Inside a strain wave gear, this cam bends a thin ball bearing, 14.7 bore and 3.5 wide, into an oval, 0.1 out at each end of the long axis and 0.1 in at the short one, at up to 5000 rpm and 0.047 N m. Taking the bearing's front face as datum, a loose washer holds the bearing from the front, and the cam must stop it from moving back, without reaching the balls, which run outside an inner ring 0.6 thick. The drive comes through a sliding block, 10.59 by 9.0 with rounded corners of R1.4, at 1.6 to 4.0 mm; a round stub of 5.99 passes through the middle, a hub's face lies at 4.0, and the cam must float 0.1 off the axis in every direction. We need 2,000 a year, and our grinder does round work only.

An oval can't be ground here, so the cam is turned first and its oval milled in 42CrMo4 as sold, with no hardening to distort it. The oval is 14.91 by 14.51: the bearing's bore, 0.01 of grip, and 0.1 of lift or draw on each side. Finished cams are sorted by size and matched to their bearings.

A rim at the rear, 15.6 across and 0.4 thick, stops the bearing. It stays just inside the inner ring's outer edge even at the short axis, so it can't touch the balls. The front edge is chamfered to start the bearing.

The pocket is 10.6 by 9.2. It drives on the close pair of faces and lets the block slide 0.1 each way along the other; the 6.2 bore gives the stub the same freedom. R1.3 corners leave about 0.9 mm of wall to the oval, where sharp ones would leave under 0.4. At 3.9 long, the cam clears the hub by 0.1.

The model, in FreeCAD:

```python
"""Wave generator cam. Cams are sorted by size and matched to bearing, cup and ring, which sets the preload of the mesh. Whatever its grip, the bearing is shut in between rim and washer."""

import FreeCAD as App
import Part
from FreeCAD import Vector

LEAD_IN = 0.3
MODULE = 0.1
CUP_TEETH, RING_TEETH = 200, 202
LIFT = MODULE * (RING_TEETH - CUP_TEETH) / 2  # how far the cam pushes the cup out
CAM_AT, CAM_D, CAM_W = 30, 14.7, 3.5
CAM_RIM_D = 15.6
CAM_RIM_W = 0.4
CAM_GRIP = 0.01
HUB_AT = 34
STUB_D = 6
SLIDER_L, SLIDER_W, SLIDER_T, SLIDER_CORNER = 10.6, 9, 2.4, 1.3
FLOAT = 0.1
CAM_BORE = STUB_D + 2 * FLOAT
CAM_AXES = ((CAM_D + CAM_GRIP) / 2 + LIFT, (CAM_D + CAM_GRIP) / 2 - LIFT)
POCKET_AT = HUB_AT - SLIDER_T - CAM_AT
POCKET = (SLIDER_L, SLIDER_W + 2 * FLOAT, SLIDER_CORNER)

ellipse = Part.Ellipse(Vector(0, 0, 0), *CAM_AXES)
cam = Part.Face(Part.Wire(ellipse.toShape())).extrude(Vector(0, 0, CAM_W))
cam = cam.makeChamfer(LEAD_IN, [e for e in cam.Edges if e.CenterOfMass.z < LEAD_IN])

rim = Part.makeCylinder(CAM_RIM_D / 2, CAM_RIM_W, Vector(0, 0, CAM_W))
cam = cam.fuse(rim).removeSplitter()
cam = cam.cut(Part.makeCylinder(CAM_BORE / 2, CAM_W + CAM_RIM_W + 2, Vector(0, 0, -1)))

length, width, corner = POCKET
pocket = Part.makeBox(length, width, SLIDER_T, Vector(-length / 2, -width / 2, POCKET_AT))
pocket = pocket.makeFillet(corner, [e for e in pocket.Edges if e.BoundBox.ZLength > SLIDER_T / 2])
cam = cam.cut(pocket)

result = cam
Part.show(result)
```
